- The filling mouth of a spray tank, which a screw cap closes.
- Datum: the tank's flat top, z = 0, on the axis of its 74 mm filler hole. The tank is HDPE, 2.5 mm thick.
- A strainer hangs in the hole; its rim is 78.8 mm across and 1.6 mm thick, and it lifts out through the mouth.
- Cap: internal thread M90 × 3. When closed, its thread lies between z = 10.6 and 21.1, and its inner face is at z = 27.1.
- Under that face sits a rubber lip seal, 1.2 mm thick, that slopes down and inward from 85 to 78 mm diameter and drops 2.4 mm on the way, so that its underside falls from z = 25.9 to 23.5. It should be bent by a few tenths of a millimetre.
- Opened by gloved hands many times a day; splashed with chemicals.
- Number needed: 8,000 a year.

The neck must join an HDPE tank without leaks, so it is HDPE too, injection-moulded with a flange for spin welding. The flange is 108 mm across and 4 mm thick, which spreads the pull of the cap over a wide ring.

The bore is about 81 mm, so the strainer's 78.8 mm rim lifts out freely. Outside, a plain land 90 mm across is left for the M90 × 3 thread. It is cut on a lathe after moulding, which saves a mould with unscrewing or split parts. The wall behind is about 4.5 mm, so some 2.7 mm remains under the thread's root.

Above the thread the neck steps in to a nose 86 mm across and 4.5 mm high, which ends at z = 25. The nose passes inside the cap's thread and meets the sloping lip with its inner edge, bending it by about 0.4 mm. A light touch seals, and the cap needs no hard tightening.

The model, in OpenSCAD:

```openscad
// Filler neck.

$fn = 180;

NECK_D = 90;
NECK_H = 25;
NECK_NOSE = 4.5;

r = NECK_D / 2;
shoulder = NECK_H - NECK_NOSE;

// Revolves (radius, z) points about z.
module turned(points) {
    rotate_extrude()
        polygon(points);
}

turned([
    [r - 4.6, 0],
    [r + 9, 0],
    [r + 8.95, 4],
    [r + 0.16, 4],
    [r, shoulder],
    [r - 2, shoulder + 0.5],
    [r - 2.1, NECK_H],
    [r - 4.3, NECK_H]
]);
```
